- Carries cables and hoses past the foot of a machine's portal, from the feed chain's trough toward the control cabinet.
- Datum: the outer face of the portal's stub, a post 150 mm wide. x = 0 is its middle, y = 0 its face, z = 0 its lower end. The tray is held here only.
- The trough ends at x -460. The cabinet's cable entries lie at x 565.
- At x -335 the tray passes an opening in the enclosure's wall, which is free to y 165 and z 55.
- Six bundles lie side by side. The thickest is 22 mm, its neighbour 19 mm. Each must be held separately, by ties or a clamp.
- The third bundle from the post holds the laser fibre. It sits in a snap-in clamp with a 6.5 mm foot, at x 340.
- Load: the bundles' own weight. Dusty shop, 5 to 40 °C.
- 120 trays a year.

The tray hangs from one post and reaches 325 mm past it on each side, so it needs stiff edges. A channel of 2 mm DC01 has them: 160 mm wide, 800 mm long, with 50 mm walls that also keep the bundles in. It is laser cut, folded twice and welded to the post, with no tooling to pay for at 120 a year. Its width and height leave 5 mm in the enclosure's opening.

Ties need something to go round. At three stations, seven slots of 10 x 5 mm leave six bridges, each 17 mm wide. Neighbouring lanes share a slot, which saves width. The lanes are 22 mm apart; the two thickest bundles need (22 + 19) / 2 = 20.5 mm.

The fibre's clamp snaps into a 6.5 mm hole in the middle of its bridge, with about 5 mm of metal left on either side.

The part in CadQuery (millimetres):

```python
"""Cable tray. Leads on from the trough, behind the portal, toward the cabinet.

x is counted along the machine: the post's middle lies at x = 7900. y = 0 is the tray's middle, 80 mm out from the post's face; z = 0 is its underside.
"""

import cadquery as cq

SHEET = 2  # the tray's thickness; every bend has an inside radius of one thickness
DUCT_X, DUCT_W, DUCT_H, DUCT_TIES, DUCT_LANES = (7500, 8300), 160, 50, (7540, 7960, 8240), 6
FIBRE_LANE = 2
FIBRE_CLAMP_STEM = 6.5
LACING_LANE = 22


def spaced(count, pitch):
    """Holes at a pitch, about the middle."""
    return [(k - (count - 1) / 2) * pitch for k in range(count)]


def trough(width, z, radius):
    """A block along the tray, up to its rim, with rounded lower edges."""
    return (
        cq.Workplane("XY", origin=(DUCT_X[0], 0, z))
        .box(DUCT_X[1] - DUCT_X[0], width, DUCT_H - z, centered=(False, True, False))
        .edges("|X and <Z")
        .fillet(radius)
    )


FIBRE_CLAMP = (DUCT_TIES[-1], spaced(DUCT_LANES, LACING_LANE)[FIBRE_LANE])

# Two slots in sheet with a bridge between them; neighbouring lanes share a slot
tie_slots = (
    cq.Workplane("XY")
    .pushPoints([(x, y) for x in DUCT_TIES for y in spaced(DUCT_LANES + 1, LACING_LANE)])
    .rect(10, 5)
    .extrude(SHEET)
)
clamp_hole = cq.Workplane("XY").center(*FIBRE_CLAMP).circle(FIBRE_CLAMP_STEM / 2).extrude(SHEET)

tray = (
    trough(DUCT_W, 0, 2 * SHEET)
    .cut(trough(DUCT_W - 2 * SHEET, SHEET, SHEET))
    .cut(tie_slots)
    .cut(clamp_hole)
)

result = tray
```
